This is the standing part of a turning valve holder, fixed to a 20 mm steel plate that has a 60 mm bore and four M6 bolts coming up on a 90 mm circle at 45 degrees to the plate's edges. With heights taken from the plate's top, it carries at 76 mm a cone 110 mm across, which has a spigot 69.95 mm in diameter and 7 mm long and three M4 threads on an 84 mm circle, evenly spaced, with one at the right as seen from the front; from the cone hang a drive housing, 64 mm across at its flange and 44 mm across below it, which ends at 15 mm, and a 36 mm motor that passes on through the plate. A switch in the right side of the housing, at 54 mm, reaches 25 mm from the axis; its 2.5 mm lead bends out to 34 mm from the axis and goes down beside the motor. A 6 mm bar must reach the spindle from behind at 54 mm while a valve is clamped; the load is under 2 kg, hands and light oil touch the surface, and a single piece is needed a year.

A round housing with a bore and two centring faces is lathe work. C45 steel makes it about 3.4 kg, which puts weight low on the plate, and nickel plating keeps it from rusting under oily hands.

The 70 mm bore takes the cone's spigot and clears the 64 mm flange by 3 mm a side. The floor is 8 mm thick, with a 50 mm hole for the motor and the switch's lead. A pilot of 59.95 mm, 3 mm high, centres the body in the plate.

The wall is 20 mm thick because both sets of screws run in it. The M6 threads enter 14 mm from below. The M4 screws for the cone also go in from below, through wells 43 mm deep, so they clamp only 33 mm of steel and no screw shows outside.

A 7 mm hole through the back at 54 mm guides the bar with 1 mm of play.

CAD program (FreeCAD, mm):

```python
"""Holder body."""

import math
import FreeCAD as App
import Part
from FreeCAD import Vector

PITCH = {2: 0.4, 2.5: 0.45, 3: 0.5, 4: 0.7, 5: 0.8, 6: 1, 8: 1.25}  # ISO 261, coarse
TAP_DRILL = {2: 1.6, 2.5: 2.05, 3: 2.5, 4: 3.3, 5: 4.2, 6: 5, 8: 6.8}
CLEAR = {2: 2.4, 2.5: 2.9, 3: 3.4, 4: 4.5, 5: 5.5, 6: 6.6, 8: 9}  # ISO 273, medium
COUNTERBORE = {3: 6.2, 4: 8, 5: 10, 6: 11}
DRILL_POINT = 118
LEAD_IN = 0.3
PILOT_PLAY = 0.05
HOLDER_D = 110
BODY_H = 76
CONE_H = 31
BODY_BORE, BODY_FLOOR, BODY_HOLE, BODY_PILOT_D, BODY_PILOT_H = 70, 8, 50, 60, 3
BODY_BOLT_R = 45
CONE_BOLT_R = 42
CONE_BOLT_SEAT = 43
CONE_TOP = BODY_H + CONE_H
CONE_LIP = 4
MAIN_W = 12
SPACER_L = 8
UPPER_BEARING = CONE_TOP - CONE_LIP - MAIN_W
LOWER_BEARING = UPPER_BEARING - SPACER_L - MAIN_W
KM_T = 9.6
KM_OVER = 2.4
INDEX_L = 10
BODY_LOCK_D = 7
SPINDLE_THREAD_AT = LOWER_BEARING - KM_T - KM_OVER
LOCK_AT = SPINDLE_THREAD_AT - INDEX_L / 2
WAYS = {"+Y": Vector(0, 1, 0), "+Z": Vector(0, 0, 1), "-Z": Vector(0, 0, -1)}


def point_length(d):
    return d / 2 / math.tan(math.radians(DRILL_POINT / 2))


def section(points):
    """A half section (r, z) to revolve about Z."""
    return Part.Face(Part.makePolygon([Vector(r, 0, z) for r, z in points + points[:1]]))


def broken(points):
    """A profile (r, z) in which each corner (r, z, c) is chamfered by c."""
    out = []
    for k, p in enumerate(points):
        if len(p) == 2:
            out.append(p)
            continue
        for q in (points[k - 1], points[(k + 1) % len(points)]):
            share = p[2] / math.dist(p[:2], q[:2])
            out.append((p[0] + (q[0] - p[0]) * share, p[1] + (q[1] - p[1]) * share))
    return out


def turn(profile):
    return section(profile).revolve(Vector(0, 0, 0), Vector(0, 0, 1), 360)


def holes(kind, d, depth, up, at, lead=LEAD_IN):
    """Cutters for like holes in the face that looks toward "up". kind: flat (flat-bottomed or through) or tap."""
    r = d / 2
    side = [(0, 0), (r + lead, 0), (r, -lead), (r, -depth)]
    if kind == "tap":
        core = TAP_DRILL[d]  # The tapping drill.
        drilled = depth + 2 * PITCH[d]  # The depth of the full drill diameter.
        side += [(core / 2, -depth), (core / 2, -drilled), (0, -drilled - point_length(core))]
    else:
        side.append((0, -depth))
    cutters = []
    for p in at:
        cutter = turn(side)
        cutter.Placement = App.Placement(p, App.Rotation(Vector(0, 0, 1), WAYS[up]))
        cutters.append(cutter)
    return cutters


def ring_of(r, count, start=0):
    angles = [math.radians(start + k * 360 / count) for k in range(count)]
    return [(r * math.cos(a), r * math.sin(a)) for a in angles]


def on(points, z):
    return [Vector(x, y, z) for x, y in points]


BODY_BOLTS, CONE_BOLTS = ring_of(BODY_BOLT_R, 4, 45), ring_of(CONE_BOLT_R, 3)
BODY_PROFILE = broken([
    (BODY_HOLE / 2, -BODY_PILOT_H, 0.5), ((BODY_PILOT_D - PILOT_PLAY) / 2, -BODY_PILOT_H, 0.8), ((BODY_PILOT_D - PILOT_PLAY) / 2, 0), (HOLDER_D / 2, 0, 0.5),
    (HOLDER_D / 2, BODY_H, LEAD_IN), (BODY_BORE / 2, BODY_H, 1), (BODY_BORE / 2, BODY_FLOOR), (BODY_HOLE / 2, BODY_FLOOR)])
BODY_HOLES = [
    # Foot threads
    holes("tap", 6, 14, "-Z", on(BODY_BOLTS, 0)),
    # Cone bolts
    holes("flat", CLEAR[4], BODY_H - CONE_BOLT_SEAT, "+Z", on(CONE_BOLTS, BODY_H)),
    # Wells of the cone bolts
    holes("flat", COUNTERBORE[4], CONE_BOLT_SEAT, "-Z", on(CONE_BOLTS, 0)),
    # Hole for the tommy bar
    holes("flat", BODY_LOCK_D, (HOLDER_D - BODY_BORE) / 2 + 1, "+Y", [Vector(0, HOLDER_D / 2, LOCK_AT)], lead=0.5)]

part = turn(BODY_PROFILE)
for cutters in BODY_HOLES:
    for cutter in cutters:
        part = part.cut(cutter)

result = part.removeSplitter()
Part.show(result)
```
